Inside a subwoofer cabinet, an upright rib at the middle of the back ties top to bottom and stiffens the back. Take the middle of its rear edge as datum, with y up and z forward.

- **Back:** pins 6 across, standing 18 proud, at y = ±150.
- **Top and bottom:** 440 apart, each sharing a pin 6 across at z = 50, which reaches 18 into the rib.
- **Level brace:** 18 thick, at y = 0. It slides on from the front once the rib is fixed, until its rear edge meets the back. It has a slot 18.4 wide and 50.2 deep from its rear edge to straddle the rib.

Air pressure makes top and bottom pull and push on the rib with about 700 N. The yearly need is 300.

The brace's slot swallows the rear 50 of the rib, so the rib needs a matching slot in front. At 100 deep, rib and brace each give up 50. The rib's slot is 18.4 high and 50.2 deep, open to the front, with its corners relieved to a radius of 3 so that the square edges of the brace seat.

The slot is the weakest place. Behind it remain 46.8 x 18 of birch plywood. The 700 N acts 26.6 off the middle of that section and gives 0.8 direct and 2.8 bending, under 4 N/mm² even without the brace glued in. That is low for this plywood.

The height is 440, to meet top and bottom squarely. Outline and slot are routed in one set-up. Four holes 19 deep take the pins, two in the rear edge and one in each end, bored in a jig.

CAD program (FreeCAD, mm):

```python
"""Rear rib. The slot opens to the front, along -x; y is up. The origin is the rib's middle, 50 in front of the datum."""

import FreeCAD as App
import Part
from FreeCAD import Vector

PLY = 18  # as gauged for each batch (17.1 to 18.1): panels, slots and programs follow, the cabinet's outside height stays
HEIGHT = 476
INNER_H = HEIGHT - 2 * PLY
RIB_DEPTH = 100
SLOT_PLAY = 0.2  # on each face of the halving joint, filled with glue
SLOT_W, SLOT_DEPTH = PLY + 2 * SLOT_PLAY, RIB_DEPTH / 2 + SLOT_PLAY
RELIEF_R = 3  # the slots' corners are cut past their ends so that the joint seats
DOWEL_D = 6
DOWEL_L = 30
DOWEL_IN_FACE = 12
GLUE_ROOM = 1
EDGE_HOLE_DEPTH = DOWEL_L - DOWEL_IN_FACE + GLUE_ROOM
ALONG_UPRIGHT = (-150, 150)


def halving_slot():
    """Cutter for a slot that opens at the origin and runs along +x."""
    a = Vector(0, -SLOT_W / 2, -PLY)
    b = Vector(SLOT_DEPTH, -SLOT_W / 2, -PLY)
    c = Vector(SLOT_DEPTH + RELIEF_R, -SLOT_W / 2 + RELIEF_R, -PLY)
    d = Vector(SLOT_DEPTH, -SLOT_W / 2 + 2 * RELIEF_R, -PLY)
    e = Vector(SLOT_DEPTH, SLOT_W / 2 - 2 * RELIEF_R, -PLY)
    f = Vector(SLOT_DEPTH + RELIEF_R, SLOT_W / 2 - RELIEF_R, -PLY)
    g = Vector(SLOT_DEPTH, SLOT_W / 2, -PLY)
    h = Vector(0, SLOT_W / 2, -PLY)
    outline = [
        Part.LineSegment(a, b),
        Part.Arc(b, c, d),
        Part.LineSegment(d, e),
        Part.Arc(e, f, g),
        Part.LineSegment(g, h),
        Part.LineSegment(h, a),
    ]
    wire = Part.Wire([curve.toShape() for curve in outline])
    return Part.Face(wire).extrude(Vector(0, 0, 2 * PLY))


def dowel_hole(mouth, direction):
    return Part.makeCylinder(DOWEL_D / 2, EDGE_HOLE_DEPTH, mouth, direction)


rib = Part.makeBox(
    RIB_DEPTH, INNER_H, PLY, Vector(-RIB_DEPTH / 2, -INNER_H / 2, -PLY / 2)
)
rib = rib.cut(halving_slot().translated(Vector(-RIB_DEPTH / 2, 0, 0)))
for y in ALONG_UPRIGHT:
    rib = rib.cut(dowel_hole(Vector(RIB_DEPTH / 2, y, 0), Vector(-1, 0, 0)))
for side in (-1, 1):
    rib = rib.cut(dowel_hole(Vector(0, side * INNER_H / 2, 0), Vector(0, -side, 0)))

result = rib
Part.show(result)
```
